On a welding positioner, a hand knob on the left pushes the tilting head to the right to hold it while its lock pin is out. Your part takes that thrust on the right side through a friction disc, and it also sets the head's end play to 0.3 mm.

It sits in the right side plate, 8 mm thick and threaded M20 x 1.5, 58 mm from the tilt axis. The head's cheek runs 3 mm inside the plate. The disc is brake lining, 15 mm across and 3 mm thick, with friction 0.4. A nut M20 x 1.5, 10 mm thick and 30 mm across flats, goes on outside the plate to keep the setting.

Thrust is 1.9 kN. The tilt is set with no work in the chuck: the empty head then pulls with up to 48 N m about the tilt axis, and the knob's brass tip holds 16 N m of that. Yearly need: 300.

The part is a set screw with a seat for the lining in its end. With 1.9 kN at 58 mm and friction of 0.4, it holds 44 N m. That alone is 4 short of the empty head's 48; with the 16 of the knob's tip it makes 60, which holds the empty head but not one with heavy work in the chuck.

The recess is 15 mm across and 2 mm deep. It supports the disc's edge and leaves 1 mm of lining standing out to wear. The lining is glued in.

The shank is 25 mm long. With the lining on the cheek it passes the 8 mm plate and the 10 mm nut and still leaves 5 mm under the head for adjustment. The head is a 24 mm hexagon, 10 mm high, so one spanner holds the setting while another tightens the nut.

I saw it from C45 hexagon bar, which gives the head without milling, then turn and thread the shank, bore the recess and blacken it.

The part in CadQuery (millimetres):

```python
"""Friction screw. Takes the star knob's thrust on the right cheek, and is set to leave the head 0.3 of end play.

3 N m on the knob give 1.9 kN: the lining then holds 44 N m and the brass tip 16, against 48 for the empty head."""

import math

import cadquery as cq

FINE_PITCH = 1.5
FRICTION_THREAD = 20
FRICTION_THREAD_L = 25
FRICTION_AF = 24
FRICTION_HEAD_H = 10
LINING_D = 15
LINING_SUNK = 2


def half_section(*runs):
    """Runs of (diameter, z), to be revolved about Z."""
    return cq.Workplane("XZ").polyline([(d / 2, z) for run in runs for d, z in run]).close()


def threaded_end(d, pitch, root, length):
    """A thread that stands on a shoulder at z = root: relief, major diameter, chamfer."""
    relief_d, relief_l = d - 1.5 * pitch, 2 * pitch
    return [(relief_d, root), (relief_d, root + relief_l), (d, root + relief_l), (d, root + length - pitch * 0.75),
            (relief_d, root + length)]


FRICTION_SHANK = threaded_end(FRICTION_THREAD, FINE_PITCH, 0, FRICTION_THREAD_L)

shank = half_section([(0, 0)], FRICTION_SHANK, [(0, FRICTION_THREAD_L)]).revolve(360, (0, 0), (0, 1))

screw = (
    cq.Workplane("XY")
    .polygon(6, FRICTION_AF / math.cos(math.pi / 6))
    .extrude(-FRICTION_HEAD_H)
    .union(shank)
    .cut(cq.Workplane("XY", origin=(0, 0, FRICTION_THREAD_L)).circle(LINING_D / 2).extrude(-LINING_SUNK))
)

result = screw
```
